- Job: close the underside of a small outdoor servo, keep splashes out and stop the circuit board from dropping.
- Datum: middle of the servo's base, x toward the leads, z up; all in mm.
- The case above is 40 x 20 with R2 corners and begins at z 2.5. Its mouth is 37.6 x 17.6, with corners cut by 5.2 and rounded R2.
- The board's underside is at z 3.6 and its rim lies just inside the mouth. Command wires pass beneath it, down to about z 2.
- A 0.4 sealing cord runs round the mouth.
- The lead grommet's neck fills a slot 4.6 wide, z 2.0 to 6.2, through the 1.2 wall at x 20. Behind that wall its lip is 6.4 wide and 1.2 thick, from z 2.5 up.
- Four M2 screws with heads 3.4 across and 1.6 high, at (±17.5, ±7.5), thread into the case. Nothing may stand below z 0.
- 3,000 a year.

The cover has to locate, seal and support the board within a few millimetres of height. One piece milled from 6061-T6 and anodised does all three without a casting die.

A lip enters the mouth with 0.04 mm of play and ends at z 3.5, so the board can drop only 0.1 mm. The lip is 0.7 mm thick. A groove 0.5 mm wide runs round it and leaves the cord 0.3 mm to the case wall, which squeezes it by 25%. Inside the lip the floor is cut down to 1 mm, which keeps it about 1 mm below the wires.

The four corner recesses are 1.6 mm deep, so the heads end flush with the base and bear on 0.9 mm of metal. At the lead end, one notch takes the grommet's neck and a wider one, from the joint up, clears its lip.

The model, in build123d:

```python
"""Bottom cover."""

import math
from build123d import *

LENGTH = 40
WIDTH = 20
CORNER_R = 2
BOTTOM_SEAM_Z = 2.5
BOTTOM_CHAMFER = 0.3
SCREW_HOLE = 2.2
CORNER_X = 17.5
CORNER_Y = 7.5
CORNERS = [(i * CORNER_X, j * CORNER_Y) for i, j in ((1, 1), (-1, 1), (-1, -1), (1, -1))]
RECESS_R = 1.9
SIDE_RECESS_R = 1.8
BOTTOM_RECESS_Z = 1.6
SMALL_LEAD_IN = 0.15
WALL = 1.2
MOUTH_CUT = 5.2
MOUTH_R = 2
FLOOR_T = 1
LIP_Z = 3.5
LIP_T = 0.7
LIP_PLAY = 0.04
GLAND = 0.3
GLAND_W = 0.5
BOTTOM_SEAL_Z = 2.85
BOARD_Z = 3.6
GROMMET_Z = 4.1
NECK = (4.6, 4.2)
GROMMET_LIP = 0.9
ON_BASE = (Align.CENTER, Align.CENTER, Align.MIN)


def level(z):
    return Plane.XY.offset(z)


def case_outline(inset=0.0):
    with BuildSketch() as outline:
        RectangleRounded(LENGTH - 2 * inset, WIDTH - 2 * inset, CORNER_R - inset)
    return outline.sketch


def recessed_outline(sides):
    """A cover's outer face: the case less the open recesses of the screw heads."""
    with BuildSketch() as outline:
        add(case_outline())
        reach = 2 * RECESS_R
        with GridLocations(2 * (CORNER_X + RECESS_R), 2 * (CORNER_Y + RECESS_R), 2, 2):
            RectangleRounded(2 * reach, 2 * reach, RECESS_R, mode=Mode.SUBTRACT)
        with Locations([(x, y + math.copysign(RECESS_R, y)) for x, y in sides]):
            if sides:
                SlotCenterToCenter(reach, 2 * SIDE_RECESS_R, rotation=90, mode=Mode.SUBTRACT)
    return outline.sketch


def mouth_cut(inset):
    return MOUTH_CUT - inset * (2 - math.sqrt(2))


def mouth_outline(inset=0.0):
    """The opening under the middle case; its cut corners pass inside the bottom screws."""
    with BuildSketch() as outline:
        Rectangle(LENGTH - 2 * (WALL + inset), WIDTH - 2 * (WALL + inset))
        chamfer(outline.vertices(), mouth_cut(inset))
        fillet(outline.vertices(), MOUTH_R - inset)
    return outline.sketch


with BuildPart() as cover:
    extrude(recessed_outline([]), BOTTOM_RECESS_Z, dir=(0, 0, 1))
    chamfer(cover.edges().group_by(Axis.Z)[0], BOTTOM_CHAMFER)
    extrude(level(BOTTOM_RECESS_Z) * case_outline(), BOTTOM_SEAM_Z - BOTTOM_RECESS_Z)

    # the lip enters the case and ends just under the board's rim; the seal lies in its groove
    extrude(level(BOTTOM_SEAM_Z) * mouth_outline(LIP_PLAY), LIP_Z - BOTTOM_SEAM_Z, dir=(0, 0, 1))
    chamfer(cover.edges().group_by(Axis.Z)[-1], SMALL_LEAD_IN)
    with BuildSketch(level(BOTTOM_SEAL_Z)):
        add(case_outline())
        add(mouth_outline(GLAND), mode=Mode.SUBTRACT)
    extrude(amount=GLAND_W / 2, both=True, mode=Mode.SUBTRACT)
    extrude(level(FLOOR_T) * mouth_outline(LIP_PLAY + LIP_T), BOARD_Z, dir=(0, 0, 1), mode=Mode.SUBTRACT)

    # notches for the grommet's neck and for its lip
    with Locations((LENGTH / 2, 0, GROMMET_Z)):
        Box(4 * WALL, *NECK, mode=Mode.SUBTRACT)
    with Locations((LENGTH / 2, 0, BOTTOM_SEAM_Z)):
        Box(5 * WALL, NECK[0] + 2 * GROMMET_LIP, LIP_Z, align=ON_BASE, mode=Mode.SUBTRACT)
    with Locations(level(BOTTOM_SEAM_Z)), Locations(CORNERS):
        Hole(SCREW_HOLE / 2, BOTTOM_SEAM_Z)

result = cover.part
```
